- Head-and-shoulders figure for the cockpit of a model sailplane, seen through a clear canopy from the front, the sides and above. This piece is everything below the neck.
- It should read at arm's length as a pilot strapped into the seat.
- Stands on the flat floor of a seat recess 58 mm long and 68 mm wide, and is fixed there for good.
- The separate head has a round neck, 16 mm in diameter and upright. The neck's lower end comes 17 mm above the floor, midway across the recess.
- No load beyond its own weight and the head's in a 5 g landing. Every gram counts in flight.
- Sunlight through the canopy.
- Yearly need: 6,000.

The figure needs shape and surface detail but almost no strength, so it is a thin ABS shell, injection moulded with a 1.3 mm wall and an open underside. The open rim is the glue face on the cockpit floor. Plain ABS fades and turns brittle in sunlight, and a clear canopy doesn't keep out all the UV, so the material is a UV-stabilised grade of ABS. It moulds and glues like the plain one.

Its base is an oval 64 mm wide and 34 mm deep, which fits the recess. The shoulders close in to the neck at 21 mm.

A collar 2.5 mm high surrounds the neck hole. The hole is 16.1 mm wide at the top and opens slightly downward. It guides the 16 mm neck and leaves a thin glue gap. The mould's core rises through this hole, so no slide is needed.

Two harness straps, 5 mm wide and 0.5 mm proud, run over the shoulders, each with a buckle at the front. They are part of the moulding and save fitting loose straps by hand.

The part in build123d (millimetres):

```python
"""Pilot body, of UV-stabilised ABS."""

from build123d import *

Y = Vector(0, 1, 0)
Z = Vector(0, 0, 1)
LOW = (Align.CENTER, Align.CENTER, Align.MIN)
BUST, PILOT_WALL, NECK_D = [(0, 17, 32), (8, 16.5, 31), (15, 14, 26), (19, 12, 17), (21, 11, 12)], 1.3, 16  # height, half depth, half width
HARNESS_Y, HARNESS_W, HARNESS_T, BUCKLE = 17, 5, 0.5, (7, 6)  # the buckle's width and height


def bust(wall):
    rows = [(z - wall * (z / BUST[-1][0]) ** 4 - (wall and not z), a - wall, b - wall * (1 + z / 30)) for z, a, b in BUST]
    return Solid.make_loft([Wire([Edge.make_ellipse(b, a, Plane((0, 0, z), Y, Z))]) for z, a, b in rows])


top = BUST[-1][0]
with BuildPart() as harness:
    with GridLocations(0, 2 * HARNESS_Y, 1, 2):
        Box(4 * BUST[0][1], HARNESS_W, 2 * top, align=LOW)
        with Locations((-BUST[0][1], 0, 0)):
            Box(BUST[0][1], *BUCKLE, align=LOW)
    add(bust(-HARNESS_T), mode=Mode.INTERSECT)
with BuildPart() as body:
    add(bust(0))
    add(harness.part)
    with Locations((0, 0, top)):
        Cone(NECK_D / 2 + 2.4, NECK_D / 2 + 1.4, 2.5, align=LOW)  # collar
    add(bust(PILOT_WALL), mode=Mode.SUBTRACT)
    with Locations((0, 0, top - 5)):
        Cone(NECK_D / 2 + 0.17, NECK_D / 2 + 0.02, 10, align=LOW, mode=Mode.SUBTRACT)

result = body.part
```
